Design the fixed contact of an earthing switch, one per phase, 900 a year. It sits on the back of an upright copper bar 50 wide; take that face and the level of the switch's shaft as datum. Two copper blades, 40 high, 5 thick and 8 apart, swing up from below at about 4 m/s and end level, their tips 3 short of the bar. Each then presses inward with 200 N. The contact carries 20 kA for 1 s and no current otherwise. When the switch is open, the bar is live at 12 kV and everything on it must stay 120 from earthed metal. The nearest is a steel beam 130 behind the bar, whose lower edge, rounded to 8, lies 50 above the datum. The contact must never work loose.

A short piece of copper strip does this, brazed to the bar so that no screw can loosen. It is sawn from strip that already has the right section, then tumbled.

The strip is 8 thick, to fill the gap between the blades, and 25 high. Its lowest 15 taper to 4 at the edge, so blades arriving from below at speed are led apart instead of striking a square corner.

It stands out 18, so the blades overlap it by 15. More length would cost air: from its top corner to the beam's rounded edge it is √(120² + 45.5²) - 8 = 120.3. The section where it joins the bar is 170 mm², which gives 20,000 / 170 = 118 A/mm² for the one second.

The model, in CadQuery:

```python
"""Earthing knife."""

import cadquery as cq

LUG_T = 8
KNIFE_L = 18
KNIFE_H = 25
KNIFE_SECTION = [
    (-LUG_T / 2, KNIFE_H / 2),
    (-LUG_T / 2, 15 - KNIFE_H / 2),
    (-2, -KNIFE_H / 2),
    (2, -KNIFE_H / 2),
    (LUG_T / 2, 15 - KNIFE_H / 2),
    (LUG_T / 2, KNIFE_H / 2),
]  # bevelled where the blades enter

# the XZ workplane faces -Y, so the knife runs towards +Y
result = cq.Workplane("XZ").polyline(KNIFE_SECTION).close().extrude(-KNIFE_L)
```
